- Job: closes off the place where a robot's supply cables enter its base, and houses the brake release board.
- Datum: the base's rear pad is X = 0, the middle is Y = 0, the base's underside is Z = 0.
- Base: four M8 threads at Y ±80, Z 40 and 78. The cables pass through an opening at Y ±62, Z 28 to 92.
- Rear panel: steel, 220 wide, Z 12 to 150, with screws at Y ±101, Z 24 and 116. Its sockets and buttons need Y ±85, Z 35 to 130 clear behind it.
- Board: 80 × 120, holes 70 × 110 apart, on 10 mm standoffs above the cables. An earth screw is needed nearby.
- A flat lid of 3 mm steel with a 1 mm rubber gasket must come off upward.
- A moving pin passes overhead at Z 170, from X 30 to 74. The floor plate ends at X 185.
- Carton dust and splashes; heavy plugs hang on the panel.
- 400 a year.

The box needs a floor, thick screw posts and board ledges in one tight shell. At 400 a year a sand casting in aluminium A356 gives all of these without welds that could leak.

It is 146 deep and 220 wide, and stands from Z 10 to 150. That leaves 20 mm under the moving pin for lid, gasket and screw heads. Floor, sides and rear wall are 7 thick. The front wall is 9, since the four M8 screws clamp through it.

The corners thicken to 18 mm posts, which take the M5 threads of both lid and panel. A 14 mm post near the middle of each 146 mm side adds a lid screw.

The long edges, front and rear, have a 14 mm post in the middle too, at Y 0, X 9 and 137. With corner screws alone, 202 apart, the 3 mm lid bows between them and leaves the gasket loose, so splashes can reach the board. The posts halve that span to 101. They reach down 16, to Z 134, which keeps them above the room that the panel's buttons need, and their M5 threads are 11 deep, like those of the other lid screws. The designer of the lid and gasket is asked for 5.5 mm holes to match in both, and for a gasket that covers the tops of these posts, inward to X 16 at the front and X 130 at the rear.

Four ledges, 12 wide and 12 deep, carry the board's standoffs at Z 102, above the cables. One of them also has the M5 earth thread. Only the three joint faces are milled.

The part in FreeCAD (millimetres):

```python
"""Connector box. x runs from the robot's swing axis, so the brief's X = 0 lies at x = 300; y and z are as in the brief."""

import math
import FreeCAD as App
import Part
from FreeCAD import Vector

X, Z = Vector(1, 0, 0), Vector(0, 0, 1)
SIDES = (-1, 1)  # near and far
PITCH = {3: 0.5, 4: 0.7, 5: 0.8, 6: 1, 8: 1.25, 10: 1.5, 12: 1.75, 16: 2, 20: 2.5, 24: 3}
CLEAR = {3: 3.4, 4: 4.5, 5: 5.5, 6: 6.6, 8: 9, 10: 11, 12: 13.5, 16: 17.5, 24: 26}


def tapped(out, spots, d, depth):
    """Blind threads with their deeper core drillings."""
    drill = round(d - PITCH[d] + 0.01, 1)
    drilled = depth + 3 * PITCH[d]
    return [Part.makeCylinder(size / 2, deep, Vector(*spot), out * -1)
            for spot in spots for size, deep in ((d, depth), (drill, drilled))]


def passing(out, spots, d, depth):
    return [Part.makeCylinder(CLEAR[d] / 2, depth + 0.5, Vector(*spot), out * -1) for spot in spots]


def rounded(corners, r):
    """A face inside square (x, y, z) corners, all rounded to r."""
    points, arcs = [Vector(*c) for c in corners], []
    for k, p in enumerate(points):
        a = (points[k - 1] - p).normalize()
        b = (points[(k + 1) % len(points)] - p).normalize()
        arcs.append((p + a * r, p + (a + b) * (r * (1 - math.sqrt(0.5))), p + b * r))
    edges = []
    for arc, after in zip(arcs, arcs[1:] + arcs[:1]):
        edges.append(Part.Arc(*arc).toShape())
        edges.append(Part.makeLine(arc[2], after[0]))
    return Part.Face(Part.Wire(edges))


def window(x, y0, z0, y1, z1, r):
    """A rounded opening's cutter, 12 long from x."""
    return rounded([(x, y0, z0), (x, y1, z0), (x, y1, z1), (x, y0, z1)], r).extrude(X * 12)


BACK_X, BACK_W = 300, 220  # the base's rear pad: its x, and its width
HARNESS_WAY = (-62, 28, 62, 92, 14)
BOX_X, BOX_Z, BOX_WALL, BOX_POST, BOX_MID_POST = (BACK_X, 446), (10, 150), 7, 18, 368
BOX_MIDDLE = (sum(BOX_X) / 2, 0)
BOX_EDGE_POSTS = [(x, 0, BOX_Z[1]) for x in (BOX_X[0] + BOX_POST / 2, BOX_X[1] - BOX_POST / 2)]  # they hold the lid down in the middle of its front and rear edges
BOARDS = {"brake": (80, 120)}
BOARD_EDGE = 5
BRAKE_BOARD_Z = 102


def board_holes(kind, x=0, z=0):
    u, v = (size / 2 - BOARD_EDGE for size in BOARDS[kind])
    return [(x + s * u, y, z) for s in SIDES for y in (-v, v)]


BOARD_SPOTS = board_holes("brake", BOX_MIDDLE[0], BRAKE_BOARD_Z)
BOX_HOLES = {
    "base": passing(X, [(BACK_X + 9, y, z) for y in (-80, 80) for z in (40, 78)], 8, 9),
    "lid": tapped(Z, [*((x, s * (BACK_W - BOX_POST) / 2, BOX_Z[1]) for x in (BOX_X[0] + BOX_POST / 2, BOX_MID_POST, BOX_X[1] - BOX_POST / 2) for s in SIDES), *BOX_EDGE_POSTS], 5, 11),
    "plate": tapped(X, [(BOX_X[1], s * (BACK_W - BOX_POST) / 2, z) for z in (24, 116) for s in SIDES], 5, 10),
    "earth": tapped(Z, [(BOX_MIDDLE[0] + 35, 82, BRAKE_BOARD_Z)], 5, 7),
    "board": tapped(Z, BOARD_SPOTS, 3, 7),
}


def board_arm(u, v, z):
    """An arm, round at both ends, from the side wall to a board's screw."""
    s = math.copysign(1, v)
    root = s * (BACK_W / 2 - BOX_WALL - 1)
    a, b = Vector(u - 6, v, z - 12), Vector(u + 6, v, z - 12)
    c, d = Vector(u + 6, root, z - 12), Vector(u - 6, root, z - 12)
    tip = Part.Arc(a, Vector(u, v - s * 6, z - 12), b).toShape()
    end = Part.Arc(c, Vector(u, root + s * 6, z - 12), d).toShape()
    outline = Part.Wire([tip, Part.makeLine(b, c), end, Part.makeLine(d, a)])
    return Part.Face(outline).extrude(Z * 12)


def box_body():
    low, high = BOX_Z
    w = BACK_W / 2
    body = rounded([(BOX_X[0], -w, low), (BOX_X[1], -w, low), (BOX_X[1], w, low), (BOX_X[0], w, low)], 4).extrude(Z * (high - low))
    x0, x1, y, post = BOX_X[0] + 9, BOX_X[1] - BOX_WALL, BACK_W / 2 - BOX_WALL, BACK_W / 2 - BOX_POST
    side = [(x0, post), (BOX_X[0] + BOX_POST, post), (BOX_X[0] + BOX_POST, y), (BOX_X[1] - BOX_POST, y), (BOX_X[1] - BOX_POST, post), (x1, post)]
    floor = low + BOX_WALL
    inside = rounded([(u, -v, floor) for u, v in side] + [(u, v, floor) for u, v in side[::-1]], 3)
    body = body.cut(inside.extrude(Z * (high - floor)))
    body = body.cut(window(BOX_X[0], *HARNESS_WAY))
    body = body.cut(window(x1 - 2, -90, 30, 90, 134, 6))
    posts = [board_arm(*spot) for spot in BOARD_SPOTS]
    for s in SIDES:
        posts.append(Part.makeCylinder(7, 22, Vector(BOX_MID_POST, s * (BACK_W - BOX_POST) / 2, high), Z * -1))
    for spot in BOX_EDGE_POSTS:
        posts.append(Part.makeCylinder(7, 16, Vector(*spot), Z * -1))  # no lower than the top of the panel's opening
    return body.multiFuse(posts).removeSplitter()


def make_connector_box():
    body = box_body()
    for holes in BOX_HOLES.values():
        body = body.cut(holes)
    return body.removeSplitter()


result = make_connector_box()
Part.show(result)
```
